Design the road wheel of a small push-along toy loader, of which 80,000 are needed a year.

Datum: the wheel's middle plane, on its axle.
- It turns on a fixed M3 threaded stud, 16 mm above the table.
- Inboard, it runs against the flat end of a steel barrel, 6.5 mm across, 7.85 mm from the datum.
- Outboard, it runs against a thin M3 nut, 5.5 across flats, 2.55 mm from the datum.
- A clamp on the chassis comes within 4.3 mm of the datum on the inboard side, inside the wheel's circle. The wheel must not rub on it.
- One wheel may carry the whole toy for a moment, about 3 N.
- Pushed by hand on smooth tables, without grease.

At 3 N and hand speed, plain PP running on the stud is enough, so there is no bearing or bush. The wheel is 32 mm across, from the axle's height. I make the rim 6.4 wide, which puts its inner edge 3.2 from the middle and leaves about 1 mm to the clamp.

A short hub would let the wheel tilt into that gap. The hub therefore runs 7.7 mm inboard and 2.4 outboard, which leaves 0.15 mm of play at each end. The bore is 3.25 mm at the middle and opens slightly toward both ends, so the mould's core pins draw out.

A 1.4 mm web joins hub and rim and has six hexagonal holes. Twenty tread grooves run straight across the rim. They lie in the direction in which the mould opens, so two plates form the whole wheel without a slide.

The model, in FreeCAD:

```python
"""Wheel. The long hub toward +Z."""

import math
import FreeCAD as App
import Part
from FreeCAD import Vector

DRAFT, EDGE_R = 0.6, 0.4
LEAD_IN = 0.3
WHEEL_D, WHEEL_W, RIM_BORE, WEB_T = 32, 6.4, 28.6, 1.4
TREADS, GROOVE_DEPTH, GROOVE_W, GROOVE_FLOOR = 20, 0.5, 2.3, 1.5
HUB_D, HUB_LONG, HUB_SHORT, HUB_BORE = 5.2, 7.7, 2.4, 3.25
WEB_HOLES, WEB_HOLE_AF, WEB_HOLE_R, WEB_HOLE_TURN = 6, 2.6, 9.3, -7
ORIGIN, Z = Vector(0, 0, 0), Vector(0, 0, 1)


def lean(depth, degrees=DRAFT):
    """How far a drafted face moves in over that depth."""
    return depth * math.tan(math.radians(degrees))


def wall_section(foot, out):
    """What the draft and the lead-in take off a groove wall, upright on foot and facing out."""
    top = WHEEL_W / 2
    points = [foot,
              foot + out * lean(top - LEAD_IN) + Z * (top - LEAD_IN),
              foot + out * (lean(top) + LEAD_IN) + Z * top,
              foot + Z * top]
    return Part.Face(Part.makePolygon(points + points[:1]))


def tread_groove():
    """The upper half of the groove on the +X side, with round drafted corners and a lead-in."""
    outer = GROOVE_W - GROOVE_FLOOR / 2 - GROOVE_W / 2 + (GROOVE_W - GROOVE_FLOOR) / 2
    outer = GROOVE_W / 2 + (GROOVE_W - GROOVE_FLOOR) / 2  # flanks run on past the rim
    path = [Vector(WHEEL_D / 2 + x, y, 0) for x, y in ((GROOVE_DEPTH, -outer), (-GROOVE_DEPTH, -GROOVE_FLOOR / 2),
                                                       (-GROOVE_DEPTH, GROOVE_FLOOR / 2), (GROOVE_DEPTH, outer))]
    walls = list(zip(path, path[1:]))
    outs = [Z.cross(end - start).normalize() for start, end in walls]
    parts = [wall_section(start, out).extrude(end - start) for (start, end), out in zip(walls, outs)]
    for corner, out, next_out in zip(path[1:], outs, outs[1:]):
        turn = math.degrees(out.getAngle(next_out))
        parts.append(wall_section(corner, out).revolve(corner, Vector(0, 0, -1), turn))
    core = Part.Face(Part.makePolygon(path + path[:1])).extrude(Z * (WHEEL_W / 2))
    return core.multiFuse(parts)


def circles(shape):
    """The circular edges of a shape."""
    return [e for e in shape.Edges if isinstance(e.Curve, Part.Circle)]


def disc(web_under, hub_d, hub_over, hub_under, bore):
    """A treaded rim about Z with its middle on z = 0, a web and a hub."""
    hubs = (1, hub_over), (-1, hub_under)
    half_w = WHEEL_W / 2
    half = Part.makeCone(WHEEL_D / 2, WHEEL_D / 2 - lean(half_w), half_w).rotated(ORIGIN, Z, 180 / TREADS)
    groove = tread_groove()
    half = half.cut([groove.rotated(ORIGIN, Z, (i + 0.5) * 360 / TREADS) for i in range(TREADS)])
    body = half.fuse(half.mirror(ORIGIN, Z)).removeSplitter()

    for side, web in ((1, WEB_T / 2), (-1, web_under)):
        dish = Part.makeCone(RIM_BORE / 2 - lean(half_w, 2), RIM_BORE / 2, half_w - web,
                             Vector(0, 0, side * web), Vector(0, 0, side))
        dish = dish.makeFillet(EDGE_R, [e for e in circles(dish) if abs(e.Curve.Center.z - side * web) < 0.001])
        body = body.cut(dish)

    body = body.multiFuse([Part.makeCone(hub_d / 2 + lean(height, 1), hub_d / 2, height, ORIGIN, Vector(0, 0, side))
                           for side, height in hubs]).removeSplitter()
    body = body.makeFillet(EDGE_R, [e for e in circles(body) if hub_d / 2 + 0.001 < e.Curve.Radius < hub_d])

    for side, height in hubs:
        body = body.cut(Part.makeCone(bore / 2, bore / 2 + lean(height), height, ORIGIN, Vector(0, 0, side)))
    return body.makeChamfer(LEAD_IN, [e for e in circles(body)
                                      if abs(e.Curve.Radius - bore / 2) < LEAD_IN and abs(e.Curve.Center.z) > WEB_T])


blank = disc(WEB_T / 2, HUB_D, HUB_LONG, HUB_SHORT, HUB_BORE)

corner_r = WEB_HOLE_AF / 2 / math.cos(math.radians(30))
corners = [Vector(WEB_HOLE_R + corner_r * math.cos(math.radians(60 * i)),
                  corner_r * math.sin(math.radians(60 * i)), -WEB_T) for i in range(6)]
web_hole = Part.Face(Part.makePolygon(corners + corners[:1])).extrude(Vector(0, 0, 2 * WEB_T))
wheel = blank.cut([web_hole.rotated(ORIGIN, Z, WEB_HOLE_TURN + i * 360 / WEB_HOLES) for i in range(WEB_HOLES)])

result = wheel.removeSplitter()
Part.show(result)
```
